- Gives a shaft seal a sound surface to run on. The shaft itself can be scored there by the chain sprocket, which slides on over that stretch from the bearing's end.
- Datum: the front face of a bearing's inner ring, on the shaft axis.
- Shaft: 40 mm, with an O-ring in a groove 10 mm from the datum. Uncompressed, the ring stands 41 mm across.
- Seal: radial lip seal for a 50 mm surface, 7 mm wide, from 1 to 8 mm ahead of the datum, its lip toward the oil. It is already in its housing when the shaft, with this part on it, is pushed in from the water side, bearing end first.
- A chain sprocket begins 20 mm from the datum. Bearing and sprocket hold the part endways.
- It turns with the shaft at 65 rpm, in oil on one side and sea water on the other.
- 10 a year.

Shaft and seal fix the bore and the outside, and bearing and sprocket the length of 20 mm; what remains is material, fit and the ends. The outer surface meets sea water and a rubber lip, so it is stainless 316, turned from bar. At 65 rpm the lip sees only 0.17 m/s, so it can run on 316, though that is softer than the 45 HRC such seals usually ask for. In time the lip wears a groove, and the sleeve is then replaced.

Turning alone is not enough: it leaves a fine spiral, which carries oil or water under the lip. So the outside is then plunge-ground, to 50 h11 and Ra 0.2 to 0.8 µm.

The bore is 40.04 mm, so the sleeve slides on by hand and the O-ring inside it closes the gap.

That ring is what assembly can spoil: a sharp edge would shave it. Each end of the bore opens by a slant 1.5 mm long to 41.6 mm, wider than the free ring's 41 mm, so the sleeve gathers the ring in. Both ends have it, so the sleeve cannot go on the wrong way round. The outer edges spare the seal's lip. Chamfers of 0.5 mm would narrow the end only to 49 mm, and the free lip of a 50 mm seal is narrower still, so a corner would meet the rubber. Both edges therefore have a polished radius of 1 mm. That is enough where the shaft enters from the back of the seal, and it ends 1 mm from the bearing, where the seal begins.

The part in CadQuery (millimetres):

```python
"""Seal sleeve."""

import cadquery as cq

PLAY = 0.04
O_RING_LEAD = (1.5, 0.8)  # the slant at the mouth of a bore that is pushed over a lid's or a shaft's O-ring
HOUSING_X = (-74, 68)
MOTOR_PLATE_T = 12
FRONT_BEARING = (40, 62, 15, 12)
BEARING_X = 45
HUB_D = 50
LIP_EDGE_R = 1  # the polished outer edges, over which the shaft seal's lip slides on

SLEEVE_X = (BEARING_X + FRONT_BEARING[2], HOUSING_X[1] + MOTOR_PLATE_T)  # the shaft seal runs on this sleeve, between bearing and sprocket

bore, long = FRONT_BEARING[0] + PLAY, SLEEVE_X[1] - SLEEVE_X[0]
lead, deep = O_RING_LEAD

result = (
    cq.Workplane("XZ")
    .moveTo(bore / 2 + deep, 0)
    .lineTo(HUB_D / 2 - LIP_EDGE_R, 0)
    .tangentArcPoint((HUB_D / 2, LIP_EDGE_R), relative=False)
    .lineTo(HUB_D / 2, long - LIP_EDGE_R)  # plunge-ground outside, so that no spiral is left
    .tangentArcPoint((HUB_D / 2 - LIP_EDGE_R, long), relative=False)
    .lineTo(bore / 2 + deep, long)
    .lineTo(bore / 2, long - lead)
    .lineTo(bore / 2, lead)
    .close()
    .revolve(360, (0, 0), (0, 1))
)
```
